This piece closes a toy tractor's chassis from below, keeps both axles in and carries the gearbox. Datum: x from the centre plane, y rearward from the front axle, z from the floor, in mm.

- Chassis underside at z 27.4. Its 3.2 mm axle slots, centred at z 29, open downward at y 0 and 91, in housings 9 wide that reach x ±24.6.
- Gearbox 16.8 wide, 18.6 in radius about y 51.4 and 91 at z 29. It reacts about 230 N mm when the tyres skid.
- 2.6 x 8 screws with 4.9 mm heads, driven from below at (0, -12) and (±14.7, 80). There they pass the chassis's 1.4 mm top, whose underside is at z 59.6 and 52.1, and must bite 5 mm into the body above.
- Another bracket begins at y 113.5.
- At least 6 mm must stay clear above the floor.
- 100,000 a year.

The tray has to reach the body's screws, which lie up to 32 mm above it, and still stay thin under the axles. It is a PP moulding, a 1.4 mm plate whose top face is the lower side of both axle bearings.

The gearbox sits in a moulded pocket with 0.2 mm under it and about 0.4 mm at its ends. The pocket's floor takes the reaction torque one way, and the chassis's ribs above take it the other. That floor is 29 - 20.2 = 8.8 mm above the ground.

Three hollow posts, 8.6 mm across at the foot, rise to the chassis's top. The screw head sits on a 1.4 mm floor at the top of each post. The 8 mm screw then passes 2.8 mm of plastic and has 5.2 mm left for the body. A longer screw from the plate itself would need to be about 40 mm. The posts' bores taper from 6.2 mm and still pass the head and the driver at the top.

The part in OpenSCAD (millimetres):

```openscad
// Chassis tray. Closes the chassis from below, and traps the axles and the gearbox

$fn = 96;
eps = 0.01;

WALL = 1.4;
DRAFT = 1;
FINE_DRAFT = 0.6;
PLAY = 0.2;
FAR = 250;
CLEAR_D = 2.9;
WHEELBASE = 91;
TYRE_R = 29;
BEARING_D = 3.2;
MODULE = 0.6;
WHEEL_TEETH = 54;
PINION_TEETH = 12;
CENTRES = MODULE * (WHEEL_TEETH + PINION_TEETH) / 2;
FLY_Y = WHEELBASE - 2 * CENTRES;
CASE_R = 18.6;
CASE_HALF = 8.4;
KEEL = TYRE_R - BEARING_D / 2;
SEAM = 53.5;
ENGINE_TOP = 61;
ENGINE_X = 12.8;
REAR_X = 21;
HOUSING_X = 24.6;
HOUSING_W = 9;
TRAY_Y = [-22, 113];
POSTS = [[0, -12, ENGINE_TOP], [-14.7, 80, SEAM], [14.7, 80, SEAM]];
POST_D = 8.6;

// The floor plate under a convex outline, narrowing downwards by its draft.
module plate() {
    hull() {
        translate([0, 0, KEEL])
            mirror([0, 0, 1])
                linear_extrude(eps)
                    children();
        translate([0, 0, KEEL - WALL])
            linear_extrude(eps)
                offset(delta = -WALL * tan(DRAFT))
                    children();
    }
}

// A rectangle of the floor plate, from -x to x.
module slab(x, y0, y1) {
    plate()
        translate([-x, y0])
            square([2 * x, y1 - y0]);
}

// A round boss from z0 to z1, narrowing by its draft.
module peg(x, y, z0, z1, d, angle = DRAFT) {
    translate([x, y, z0])
        cylinder(h = z1 - z0, r1 = d / 2, r2 = d / 2 - (z1 - z0) * tan(angle));
}

// The pocket that takes the gearbox, open at the height rim.
module sump(inset, rim = KEEL) {
    x = CASE_HALF + WALL + 0.4;
    r = CASE_R + WALL + PLAY;
    floor_z = TYRE_R - r;
    top = 40;
    low = floor_z + inset;
    high = 2 * top; // keeps the upper rounded corners clear of the rim
    // the end walls lean out by 0.3 between the floor and the top
    lean = 0.3 / (top - floor_z);
    reach_low = r - inset + lean * inset;
    reach_high = r - inset + lean * (high - floor_z);
    fillet_r = r - 2 - inset;
    // half widths of the block at its foot and at the rim
    x_foot = x - inset - KEEL * tan(FINE_DRAFT);
    x_rim = x - inset + (rim - KEEL) * tan(FINE_DRAFT);

    intersection() {
        rotate([90, 0, 90])
            linear_extrude(2 * FAR, center = true)
                offset(r = fillet_r, $fn = 192)
                    offset(delta = -fillet_r)
                        polygon([
                            [FLY_Y - reach_high, high],
                            [FLY_Y - reach_low, low],
                            [WHEELBASE + reach_low, low],
                            [WHEELBASE + reach_high, high]
                        ]);
        rotate([90, 0, 0])
            linear_extrude(2 * FAR, center = true)
                polygon([
                    [-x_foot, 0],
                    [x_foot, 0],
                    [x_rim, rim],
                    [-x_rim, rim]
                ]);
    }
}

half = HOUSING_W / 2;

// rear of the plate; its slanted flanks run on into the engine part
module rear() {
    plate()
        hull() {
            polygon([
                [2 * ENGINE_X - REAR_X, 18],
                [REAR_X, 30],
                [-REAR_X, 30],
                [REAR_X - 2 * ENGINE_X, 18]
            ]);
            for (side = [-1, 1])
                translate([side * (REAR_X - 2), TRAY_Y[1] - 2])
                    circle(r = 2);
        }
}

module tray() {
    difference() {
        union() {
            slab(ENGINE_X, TRAY_Y[0], 30);
            rear();
            slab(HOUSING_X, -half, half);
            slab(HOUSING_X, WHEELBASE - half, WHEELBASE + half);
            sump(0);
            for (p = POSTS)
                peg(p[0], p[1], KEEL - eps, p[2] - WALL, POST_D, FINE_DRAFT);
        }
        sump(WALL, KEEL + eps);
        for (p = POSTS) {
            peg(p[0], p[1], KEEL - WALL - eps, p[2] - 2 * WALL, POST_D - 2.4, FINE_DRAFT);
            peg(p[0], p[1], KEEL, p[2], CLEAR_D, 0);
        }
    }
}

tray();
```
